Inside the arch of a serving robot, one load-bearing piece must tie the two posts together and carry the screen. Datum: midway between the posts, level with their lower screw row; x across, y rearward, z up along the posts.

- Posts: they offer flat faces at x ±200, looking outward, 53 mm wide between their rounded corners. M5 screws come from inside at z 0 and 21, y ±19, and a post cover's screw passes at z 0, y 0.
- Screen mast: stands at z 105 on four M5 screws from below, at x ±30, y −3 and 17.
- Lower shell: M4 screws from below at x ±95. Upper cover: 3.5 mm screws pass at x ±150.
- Room: the upper cover's outside falls from z 152 at x 120 to z 86 at x 224; its wall is 3 mm.
- A stiffening rib is welded round the outside of each corner.
- Loads: 20 N·m at each corner from a side push, and 100 N backward on the screen, 250 mm above.
- 1,500 a year.

A portal needs stiff corners, and the arch's cover leaves little height at its shoulders. I use a steel strap, 52 × 5 mm, bent four times: up each post, over a sloping shoulder and across the top. The slope from x 205, z 79 to x 163, z 105 follows the cover's roof.

A side push gives 20 N·m at a corner. The strap alone has 217 mm³, so it sees 92 MPa, and the welded rib lowers that. A push on the screen twists the top by 25 N·m, half to each side, which makes about 31 MPa of shear.

The legs lie against the posts' outward faces and are tapped M5, so the screws enter from inside with no loose nuts. The lower shell's holes are tapped M4. The mast's and covers' screws pass through clear holes. The strap is tapped and zinc plated after the ribs are welded on.

CAD program (OpenSCAD, mm):

```openscad
// Arch core. x and y are the brief's; the brief's z 0, the posts' lower screw row, is z 936 here.

$fn = 96;

SIDES = [-1, 1];
// clearance holes, ISO 273 medium
CLEAR_4 = 4.5;
CLEAR_5 = 5.5;
POST_X = 240;
POST_JOG = 15;
POST_THICK = 29;
POST_WALL = 4;
KNEE_X = POST_X - POST_JOG;
HOLE_SPAN = 38;  // between the two screws of a row
CORE_ROWS = [936, 957];
ARCH_WELLS = [95, 150];
CORE_TOP = 1041;
CORE_W = 52;
CORE_KNEE = 1015;
CORE_FLAT = 163;
STRAP_T = 5;  // the strap's thickness
eps = 0.1;

// The four corners of a hole pattern.
function grid(across, along, x = 0, y = 0) =
    [for (a = about(across), b = about(along)) [x + a, y + b]];

function about(size) = [-size / 2, size / 2];

WEB = POST_THICK - POST_WALL;  // from the post's outside in to its flat face

// Hole places and their mirror images.
function on_both(points) = [for (side = SIDES, p = points) [side * p[0], p[1]]];

// Circles of one diameter. A tapped hole has its thread's diameter.
module drilled(d, places) {
    for (p = places)
        translate(p) circle(d = d);
}

MAST_FEET = grid(60, 20, 0, 7);
CORE_X = KNEE_X - WEB + STRAP_T;
CORE_FOOT = CORE_ROWS[0] - 9;

// The arch's outside, run on below its feet so that the feet stay square.
module core_outside() {
    low = CORE_FOOT - 3 * STRAP_T;
    polygon([
        [CORE_X, low], [CORE_X, CORE_KNEE], [CORE_FLAT, CORE_TOP],
        [-CORE_FLAT, CORE_TOP], [-CORE_X, CORE_KNEE], [-CORE_X, low]
    ]);
}

// The section of the bent strap. Every bend has an inside radius of one thickness.
module core_section() {
    intersection() {
        difference() {
            offset(r = 2 * STRAP_T) offset(delta = -2 * STRAP_T) core_outside();
            offset(r = STRAP_T) offset(delta = -2 * STRAP_T) core_outside();
        }
        translate([-CORE_X - 1, CORE_FOOT])
            square([2 * CORE_X + 2, CORE_TOP - CORE_FOOT + 1]);
    }
}

difference() {
    rotate([90, 0, 0])
        linear_extrude(height = CORE_W, center = true)
            core_section();

    // screw holes through both legs
    rotate([90, 0, 90])
        linear_extrude(height = 2 * (CORE_X + eps), center = true) {
            drilled(5, [for (z = CORE_ROWS, y = about(HOLE_SPAN)) [y, z]]);
            drilled(CLEAR_4, [[0, CORE_ROWS[0]]]);
        }

    // holes through the top
    translate([0, 0, CORE_TOP - STRAP_T - eps])
        linear_extrude(height = STRAP_T + 2 * eps) {
            drilled(4, on_both([[ARCH_WELLS[0], 0]]));
            drilled(CLEAR_4, on_both([[ARCH_WELLS[1], 0]]));
            drilled(CLEAR_5, MAST_FEET);
        }
}
```
